We need the cloth that covers the back of the hand on an air-driven therapy glove, 20,000 a year.

Datum: x = 0 at the wrist edge on the little finger's side, x toward the fingers; heights from the side rims. The hand is 64 mm wide at the wrist and 70 mm at x = 78. Its back rises 30 mm at the wrist, dips to about 24 mm at x = 40 and is about 25 mm at the knuckles.

Four knuckle tabs are sewn on top, with the middles of their rear edges at x = 59 to 65; each needs at least 10 mm of cloth under it. The index tab also has a wing down the thumb's side, whose rear edge slants from x = 68 to x = 72. Two wrist flaps are sewn 6 mm inside the side rims. On the thumb's side the cloth must reach back to about x = -24 for the wrap. An air hub with about 10 cm² of hook tape is pressed on near x = 15 and peeled off for washing. A 25 N tug on its hose may reach the cloth.

The surface follows the hand, so what is left to choose is the cloth, its edge and how it takes shape. The back curves both ways, with a dip behind the knuckles, and a flat cut would need darts just where the tabs and hub must lie smooth. I use 2 mm stretch cloth shaped over a form of the hand, in one piece without seams.

Its outside is loop pile, so the hub's hook tape grips wherever it is pressed. A 25 N tug over 10 cm² is 2.5 N/cm² in shear.

The front edge is straight at x = 78 across the back, which leaves about 11 mm or more under every tab but the index tab's wing. There x = 78 would leave 10 mm at the top and only 6 mm at the lower corner, 4 mm too little, so under the wing the edge slants forward to x = 83 and runs down to the rim there. That leaves at least 10 mm all along the wing's rear edge. The rear edge runs obliquely from x = 0 on the little finger's side to x = -24 on the thumb's side, where the wrap is sewn. Both side rims end in one plane, so the flaps lap inside along a straight seam. Palm side and both ends stay open.

The model, in CadQuery:

```python
"""Glove body. The side rims, from which heights are measured, lie at z = 68; BACK is the cloth's outside."""

import cadquery as cq

CLOTH_T = 2
RIM_Z, RIM_NEAR, RIM_FAR = 68, -30, 38
BACK = [
    (-26, (-29, 77), (-25, 86), (-19.5, 92), (-12, 97), (-1, 100), (14, 99), (24, 94), (32.5, 86), (37, 77)),
    (-4, (-29, 77), (-25, 86), (-19.5, 92), (-12, 96), (-1, 99), (14, 100), (24, 95.5), (32.5, 87), (37, 77)),
    (18, (-29, 76), (-25, 84), (-19.5, 89), (-12, 92), (-1, 95), (14, 97), (24, 94.5), (32.5, 87), (37, 77)),
    (40, (-29, 76), (-25, 82.5), (-19.5, 87), (-12, 90), (-1, 92.5), (14, 93.5), (24, 91.5), (33.5, 87), (37.5, 79)),
    (60, (-29, 76), (-24.5, 82.5), (-19.5, 87.5), (-12, 91.5), (-1, 94.5), (14, 94), (24, 91.5), (33.5, 88), (37.5, 79)),
    (84, (-35, 76), (-30, 81.5), (-23.5, 87), (-14.5, 91), (-2.5, 94), (18.5, 92.5), (30, 90.5), (40, 87.5), (42, 80)),
]
# The front edge runs on to x = 83 under the index tab's wing
BACK_PLAN = [(0, -37), (78, -37), (78, 33), (83, 40), (83, 46), (-24, 46), (-23, 30), (-5, 0), (0, -18)]


def curve(points, first, last):
    """Smooth arcs through points, which leave and arrive in the given directions."""
    points = [cq.Vector(*p) for p in points]
    ways = [first, *[((c - b).normalized() + (b - a).normalized()).normalized() for a, b, c in zip(points, points[1:], points[2:])], last]
    return [
        cq.Edge.makeBezier([a, a + u * ((b - a).Length * 0.36), b - v * ((b - a).Length * 0.36), b])
        for a, b, u, v in zip(points, points[1:], ways, ways[1:])
    ]


def hand(inset):
    """The back of the hand, that far under the glove's outside."""
    sections = []
    for x, *row in BACK:
        near, far = min(RIM_NEAR, row[0][0] - 1), max(RIM_FAR, row[-1][0] + 0.5)
        up, steps = cq.Vector(0, 0, 1), 24
        over = cq.Wire.assembleEdges(curve([(x, y, z) for y, z in [(near, RIM_Z), *row, (far, RIM_Z)]], up, up * -1))
        spots = [
            over.positionAt(k / steps) + over.tangentAt(k / steps).cross(cq.Vector(1, 0, 0)) * inset
            for k in range(steps + 1)
        ]
        pace = over.Length() / steps
        top = cq.Edge.makeSpline(
            spots,
            tangents=[up * pace, up * -pace],
            parameters=[float(k) for k in range(steps + 1)],
            scale=False,
        )
        sections.append(cq.Wire.assembleEdges([top, cq.Edge.makeLine(spots[-1], spots[0])]))
    return cq.Workplane(obj=cq.Solid.makeLoft(sections))


plan = cq.Workplane("XY").polyline(BACK_PLAN).close().extrude(120)

result = hand(0).cut(hand(CLOTH_T)).intersect(plan)
```
